A high-vacuum valve with a CF100 flange has to stand on a turbomolecular pump with an ISO-F160 inlet. One part must join these two standards.

- Pump side: flange 225 mm across, eight M10 threads, 14 mm deep, on a 200 mm circle. A centring ring with an O-ring enters a recess 153 mm across and 4.5 mm deep on each side, and holds the faces 3.9 mm apart.
- Valve side: flange 152 mm across and 20 mm thick, with sixteen 8.4 mm holes on a 130.3 mm circle, sealed by a flat copper gasket. Both bolt circles straddle the same axes.
- The valve's bore is 97.6 mm and must not be narrowed.
- The adapter carries the valve, about 17 kg.
- Pressure down to 10⁻⁴ Pa; a manifold further along the line is baked at 120 °C.
- Keep it low: its height lifts the whole line above.
- 30 a year.

The two flanges share one disc, 225 mm across and 25 mm thick, turned from 304. This steel is hard enough for a knife edge that bites into copper, and stands the bake.

The M10 bolts pass through from above into the pump. The valve's bolts can't go right through, because they lie inside the pump-side recess, where a hole would open into the vacuum. So the adapter has sixteen blind M8 threads, 14 mm deep.

These threads set the thickness. With the drill's run-out and point, each hole is 17.7 mm deep, and the recess below takes 4.5 mm. From 25 mm that leaves 2.8 mm of closed metal. A 20 mm disc would be drilled through.

The bore is 97.6 mm, the same as the valve's, and widens in a 6 mm cone toward the pump. The ISO side is turned first, then the knife edge. Both bolt circles are made in one set-up on the mill, which keeps them aligned.

The model, in build123d:

```python
"""Inlet adapter. ISO-F160 below, CF100 with tapped holes above."""

import math
from build123d import *

RIGHT = (1, 0, 0)
BACK = (0, 1, 0)
UP = (0, 0, 1)
DOWN = (0, 0, -1)
CF_PCD = 130.3
CF_BOLTS = 16
CF_WALL = 120.6
CF_KNIFE = 115.3
CF_TIP = 0.65
CF_FLOOR = 1.2
CF_SLOPE = math.tan(math.radians(20))
CF_ROOT_FLAT = 0.6  # the tool's tip leaves a flat at the foot of the knife
CF_ROOT = CF_TIP + ((CF_WALL - CF_KNIFE) / 2 - CF_ROOT_FLAT) * CF_SLOPE
ISO_D = 225
ISO_PCD = 200
ISO_BOLTS = 8
ISO_RECESS = 153
ISO_DEEP = 4.5
PIPE = 101.6
PIPE_WALL = 2
ADAPTER_T = 25
CLEAR = {3: 3.4, 4: 4.5, 5: 5.5, 6: 6.6, 8: 9, 10: 11, 12: 13.5}
PITCH = {3: 0.5, 4: 0.7, 5: 0.8, 6: 1, 8: 1.25, 10: 1.5, 12: 1.75, 16: 2}
DRILL_POINT = 140
CUT = Mode.SUBTRACT
STANDING = (Align.CENTER, Align.CENTER, Align.MIN)


def aim(at, z=UP, x=None):
    """A place whose z (and x) point as given."""
    return Plane(at, x_dir=x or (BACK if abs(z[0]) > 0.01 else RIGHT), z_dir=z).location


def circle(d, count, start=None):
    """Points on a bolt circle, straddling the axes unless start says otherwise."""
    turns = [math.radians((180 / count if start is None else start) + 360 * k / count) for k in range(count)]
    return [(d / 2 * math.cos(a), d / 2 * math.sin(a)) for a in turns]


def outline(points, plane=Plane.XZ):
    """A closed sketch through the points; a third number rounds that corner."""
    with BuildSketch(plane) as sketch:
        with BuildLine():
            Polyline(*[p[:2] for p in points], close=True)
        make_face()
        for u, v, radius in [p for p in points if len(p) == 3]:
            fillet(sketch.vertices().sort_by_distance((u, v, 0))[0], radius)
    return sketch.sketch


def turn(points, mode=Mode.ADD, arc=360):
    """Revolves a profile of (radius, z) about z."""
    revolve(outline(points), Axis.Z, arc, mode=mode)


def rods(d, starts, way, length, mode=Mode.ADD):
    with Locations(*[aim(start, way) for start in starts]):
        Cylinder(d / 2, length, align=STANDING, mode=mode)


def drill(d, starts, way, depth):
    rods(d, starts, way, depth, CUT)


def holes(d, points, z0, z1):
    """Holes along z."""
    drill(d, [(x, y, z0) for x, y in points], UP, z1 - z0)


def point_length(d, point=DRILL_POINT):
    return d / 2 / math.tan(math.radians(point / 2))


def blind_holes(d, starts, way, depth, point=DRILL_POINT):
    """Holes that end in the drill's point."""
    bit = revolve(outline([(0, 0), (d / 2, 0), (d / 2, depth), (0, depth + point_length(d, point))]), Axis.Z, mode=Mode.PRIVATE)
    with Locations(*[aim(start, way) for start in starts]):
        add(bit, mode=CUT)


def tap_drill(size, pitch=None):
    return round(size - (pitch or PITCH[size]), 1)


def tap(size, starts, way, depth, pitch=None, point=DRILL_POINT):
    """Blind threads, drilled two pitches deeper."""
    drill(size, starts, way, depth)
    blind_holes(tap_drill(size, pitch), starts, way, depth + 2 * (pitch or PITCH[size]), point)


def at_height(z, points):
    return [(x, y, z) for x, y in points]


def knife_edge(face):
    """Cuts the CF100 recess, which leaves the knife, in an upward face."""
    turn([(0, face), (CF_WALL / 2, face), (CF_WALL / 2, face - CF_ROOT), (CF_WALL / 2 - CF_ROOT_FLAT, face - CF_ROOT), (CF_KNIFE / 2, face - CF_TIP),
          (CF_KNIFE / 2 - 0.2, face - CF_FLOOR), (0, face - CF_FLOOR)], CUT)


bore, rim = PIPE / 2 - PIPE_WALL, ISO_D / 2
with BuildPart() as adapter:
    turn([(ISO_RECESS / 2, 0), (rim - 1, 0), (rim, 1), (rim, ADAPTER_T - 1.5), (rim - 1.5, ADAPTER_T), (bore, ADAPTER_T), (bore, ISO_DEEP + 6),
          (bore + 6, ISO_DEEP), (ISO_RECESS / 2, ISO_DEEP)])
    knife_edge(ADAPTER_T)
    holes(CLEAR[10], circle(ISO_PCD, ISO_BOLTS), 0, ADAPTER_T)
    tap(8, at_height(ADAPTER_T, circle(CF_PCD, CF_BOLTS)), DOWN, 14)

result = adapter.part
```
